- Job: lower cross member of a small robot's steered front axle. It carries both wheel mounts.
- Datum: the steering axis, at the member's mid height.
- Above: a second member, its face 4.1 mm up, joined by pins at 16 and 40 mm to each side. A 4.8 mm upright axle enters on the datum.
- Below: the wheel mounts, their faces 4.1 mm down, with pins at 32 and 48 mm to each side.
- Every pin needs the building system's seat: 4.9 mm bore, 7.8 mm between faces, 6.2 x 0.8 mm counterbores, on an 8 mm pitch.
- Room: the tyres' inner faces are 62 mm to each side.
- Load: 1.8 N upward from each wheel, 75 mm out.
- Use: indoors, built and taken apart by pupils.
- Need: 100,000 a year.

The pins come from both sides and share one pitch, so a straight bar with a through hole every 8 mm takes them all. Fifteen holes make it 119.4 mm long, which leaves 2.3 mm to each tyre. The two end holes stay free.

I mould it in ABS, which keeps the bores close enough for the pins to grip. A solid bar would sink between the holes. Pockets on both faces leave a 1.8 mm web, 1.1 mm side walls and a 7.4 mm ring round each hole. The sides draft both ways from mid height, where the mould parts.

Bending is worst near the outer joint to the upper member: 1.8 N x 35 mm = 63 N mm. Through a hole the section's second moment is about 73 mm⁴, so the stress is 63 x 3.9 / 73 = 3.4 MPa. ABS yields at about 40.

The model, in CadQuery:

```python
"""Beam 15: its first hole at the origin, the row along x, mid height at z = 0. The steering axis runs through the eighth hole, at x = 56."""

import math
import cadquery as cq

PITCH = 8
DRAFT = 0.6
SLOPE = math.tan(math.radians(DRAFT))
HOLE = 4.9  # pin hole of the kit's standard
RECESS, RECESS_DEPTH = 6.2, 0.8  # counterbore for a pin's collar and lip
BEAM_W = 7.4
BEAM_H = 7.8
RING, POCKET_W, WEB = 7.4, 5.2, 1.8  # pockets between the holes leave a ring round each hole and a web


def row(count, start=0):
    """Hole centres at the kit's pitch."""
    return [(start + PITCH * k, 0) for k in range(count)]


def slab(length, height):
    """The beam's outline about z = 0, drafted both ways from its middle."""
    return (
        cq.Workplane("XY")
        .center(length / 2, 0)
        .slot2D(length + BEAM_W, BEAM_W)
        .extrude(height / 2, taper=DRAFT)
        .mirror("XY", union=True)
    )


def pin_hole(height=BEAM_H):
    """The room of a pin hole with both counterbores, about z = 0."""
    h, step = height / 2 + 0.2, height / 2 - RECESS_DEPTH
    half = [(HOLE / 2 + step * SLOPE, step), (RECESS / 2 - 0.05, step), (RECESS / 2, h), (0, h)]
    points = [*((r, -z) for r, z in reversed(half)), (HOLE / 2, 0), *half]
    return cq.Workplane("XZ").polyline(points).close().revolve(360, (0, 0, 0), (0, 1, 0)).val()


def pockets(count, height=BEAM_H):
    """The pockets of the lower face, narrowing toward the web, with the rings round the holes left out."""
    depth = (height - WEB) / 2
    ring = cq.Solid.makeCone(
        RING / 2,
        RING / 2 + depth * math.tan(math.radians(2 * DRAFT)),
        depth,
        pnt=cq.Vector(0, 0, -height / 2),
    )
    rings = cq.Workplane("XY").pushPoints(row(count)).eachpoint(lambda loc: ring.moved(loc))
    return (
        cq.Workplane("XY", origin=(0, 0, -height / 2))
        .pushPoints(row(count - 1, PITCH / 2))
        .rect(PITCH - 3.2, POCKET_W)
        .extrude(depth, taper=2 * DRAFT)
        .cut(rings)
    )


count = 15

lower = pockets(count)
pin = pin_hole()
pins = cq.Workplane("XY").pushPoints(row(count)).eachpoint(lambda loc: pin.moved(loc))

result = slab(PITCH * (count - 1), BEAM_H).cut(lower).cut(lower.mirror("XY")).cut(pins)
```
